This plate sits on top of a towing rig's tower. It holds the upper guide rollers of a vertical 40 × 80 mm post and the two shock absorbers that catch it. One a year.

Datum is the post's axis, with x across its 40 mm width. The post must pass freely. The plate lies on two steel beams, each 30 mm wide, centred on x = ±40, with M6 holes at y = ±74. Four roller blocks stand on top. Their M5 threads are at (±30, 0), (±50, 0), (−26, 50), (−26, 70), (26, −50) and (26, −70).

The absorbers are threaded M25 × 1.5 all along, stand upright at (±84, 0), and have lock nuts 32 mm across flats. In a hard landing each pushes down with about 2.3 kN on average. Expect spray.

The landing load settles the thickness. Each absorber stands outside its beam, so I give the plate a rounded wing there, 44 mm wide. At the wing's root, 19 mm from the absorber's axis, 2.3 kN gives 44 N m. On a 44 × 10 mm section that is 60 MPa, which leaves 6061-T6 room for the peak of the stroke. The 10 mm also gives the M25 thread over six turns, and 9.5 mm of metal stays outside it.

The main plate is 130 × 164 mm with a 48 × 88 mm window, 4 mm clear of the post all round. The roller blocks' screws come from below, where the plate lies on the beams, so their holes are countersunk. The outline is cut by laser, which makes the wings part of the same cut. Holes and threads follow in a jig, since they place the rollers.

The model, in CadQuery:

```python
"""Top guide plate. With a tapped wing for each shock absorber."""

import cadquery as cq

SIDES = (-1, 1)
CLEAR = {3: 3.4, 4: 4.5, 5: 5.5, 6: 6.6, 8: 9}
BEARER_X = 40
POST_W = 40
POST_L = 80
GUIDE_W, GUIDE_L, GUIDE_T, GUIDE_GAP, GUIDE_BOLT_Y = 130, 164, 10, 4, 74
ROLLER_D = 40
ROLLER_W = 20
BLOCK_T = 12
BLOCK_SCREWS = 20
SPACER_L = 6
CAM_HEAD = 4
ROLLER_REACH = BLOCK_T / 2 + CAM_HEAD + SPACER_L  # from a block's middle to its roller
PRELOAD = 0.04  # of the rollers on the post, set by the eccentric bushes
POST_ABSORBER = 25
ABSORBER_X = 84
WING_W = 44

BLOCK_SPOTS = [(s * ((POST_W + ROLLER_D) / 2 - PRELOAD) + t * BLOCK_SCREWS / 2, 0) for s in SIDES for t in SIDES] + \
              [(-s * (ROLLER_REACH + ROLLER_W / 2), s * ((POST_L + ROLLER_D) / 2 - PRELOAD) + t * BLOCK_SCREWS / 2)
               for s in SIDES for t in SIDES]


def rounded_plate(width, length):
    return (
        cq.Workplane("XY")
        .box(width, length, GUIDE_T, centered=(True, True, False))
        .edges("|Z")
        .fillet(5)
    )


def make_guide_plate():
    wings = cq.Workplane("XY").slot2D(2 * ABSORBER_X + WING_W, WING_W).extrude(GUIDE_T)
    return (
        rounded_plate(GUIDE_W, GUIDE_L)
        .union(wings)
        .cut(rounded_plate(POST_W + 2 * GUIDE_GAP, POST_L + 2 * GUIDE_GAP))
        .faces(">Z")
        .workplane(origin=(0, 0, 0))
        .rarray(2 * BEARER_X, 2 * GUIDE_BOLT_Y, 2, 2)
        .hole(CLEAR[6])
        .faces(">Z")
        .workplane(origin=(0, 0, 0))
        .pushPoints([(s * ABSORBER_X, 0) for s in SIDES])
        .hole(POST_ABSORBER)
        # countersunk from below, where y is reversed
        .faces("<Z")
        .workplane(origin=(0, 0, 0))
        .pushPoints([(x, -y) for x, y in BLOCK_SPOTS])
        .cskHole(CLEAR[5], 2 * 1.12 * 5, 90)
    )


result = make_guide_plate()
```
